A drone's propeller motor has a fixed core and a bell that spins round it. This shaft joins the bell to two ball bearings in the core. Heights are from the lower face of the lower bearing, up the axis.

The bearings have 10 mm bores and lie from 0 to 6 and from 12.5 to 18.5 mm. The bell's hub, bored 10 mm, sits on the upper inner ring and reaches 27 mm. On top lies the propeller hub, which needs centring; it has a recess 13 mm across and 1.8 mm deep. Below the lower bearing there is 5.7 mm of free height.

The propeller pulls up with as much as 90 N at 5,170 rpm. Drive torque goes from bell to propeller hub by screws, not through the shaft. The bearings are to be push fits, while the bell must never work loose. Damp air; 1,800 pieces a year.

Lift is the load to catch, since the torque bypasses the shaft. The bell pushes up on a head at the top, and a circlip below the lower bearing stops the shaft from following. Its groove is 9.6 mm across and 1.1 mm wide. Even there, 90 N on 44 mm² is only 2 MPa.

I turn the shaft from 303 stainless, which cuts well and stands the damp. It is 10 mm across where the bearings run. Just above the upper one it grows to 10.03 mm, so both bearings are push fits and only the bell is gripped tightly.

The head is 12.94 mm across and 1.5 mm high. It enters the propeller hub's 13 mm recess and centres it without touching bottom.

A 6 mm bore, 27.5 mm deep from below, takes out about 6 g and leaves 4 mm of solid metal at the top. The lower end stands 3 mm below the bearing, with a 0.5 mm lead-in.

CAD program (CadQuery, mm):

```python
"""Motor shaft. The lower face of the lower bearing, the brief's zero, lies at z = 23; z points up."""

import cadquery as cq

LEAD_IN = 0.5
BELL_TOP = 50
BEARING_BORE = 10
BEARING_W = 6
BEARING_Z = (23, 35.5)
COLUMN_TOP = BEARING_Z[1] + BEARING_W
PRESS = 0.03
FAN_TOP = 47.5
CIRCLIP_GROOVE = 9.6
CIRCLIP_SLOT = 1.1
SHAFT_END, SHAFT_HEAD, SHAFT_HEAD_H, SHAFT_BORE = 20, 13, 1.5, 6
SHAFT_OUTSIDE = [(BEARING_BORE / 2 - LEAD_IN, SHAFT_END), (BEARING_BORE / 2, SHAFT_END + LEAD_IN), (BEARING_BORE / 2, COLUMN_TOP + 0.2), ((BEARING_BORE + PRESS) / 2, COLUMN_TOP + 1),
                 ((BEARING_BORE + PRESS) / 2, BELL_TOP), (SHAFT_HEAD / 2 - 0.03, BELL_TOP), (SHAFT_HEAD / 2 - 0.03, BELL_TOP + SHAFT_HEAD_H)]

top = BEARING_Z[0]
shaft = (
    cq.Workplane("XZ")
    .polyline([(0, SHAFT_END), *SHAFT_OUTSIDE, (0, BELL_TOP + SHAFT_HEAD_H)])
    .close()
    .revolve(360, (0, 0, 0), (0, 1, 0))
)

# DIN 471 groove
groove = (
    cq.Workplane("XY")
    .workplane(offset=top - CIRCLIP_SLOT)
    .circle(BEARING_BORE)
    .circle(CIRCLIP_GROOVE / 2)
    .extrude(CIRCLIP_SLOT)
)
bore = cq.Workplane("XY").workplane(offset=SHAFT_END).circle(SHAFT_BORE / 2).extrude(FAN_TOP - SHAFT_END)

result = shaft.cut(groove).cut(bore)
```
